The head of a clipping machine slides up and down four 50 mm square posts on 60 mm square sleeves with a 4 mm wall. A hand lever with an M10 stud, 25 mm long, locks each sleeve by pressing on the post's rounded corner along the diagonal. We need the thread for that stud, in the sleeve's corner. From the post's centre along the diagonal, the post's corner is at 32.9 mm, the sleeve's wall runs from 35.1 to 39.1, and the lever's collar comes down to 58 when tight. A firm pull on the lever gives about 5 kN. There is one at each corner, so 40 a year.

The sleeve's 4 mm wall would hold fewer than three turns of M10, and these threads are worked by hand at every change of plant height. A separate boss gives the stud 12 mm of thread, or 1.2 diameters, enough for 5 kN in mild steel.

It is a plain round, 18 mm in diameter, which leaves 4 mm of metal round the thread. A round boss drops into a drilled hole in the sleeve's corner and is welded all round, where a nut would have no flat to sit on. At 12 mm long it can start just clear of a centred post and still end well short of the lever's collar.

S235 bar is sawn to length and tapped through, so either end can face out.

CAD program (CadQuery, mm):

```python
"""Lever boss. Its origin is the middle of its inner end, 34 from the post's centre, and z runs outward along the diagonal."""

import cadquery as cq

BOSS_D = 18
BOSS_L = 12

boss = (
    cq.Workplane("XY")
    .circle(BOSS_D / 2)
    .extrude(BOSS_L)
    .faces(">Z")
    .workplane()
    .hole(10)
)

result = boss
```
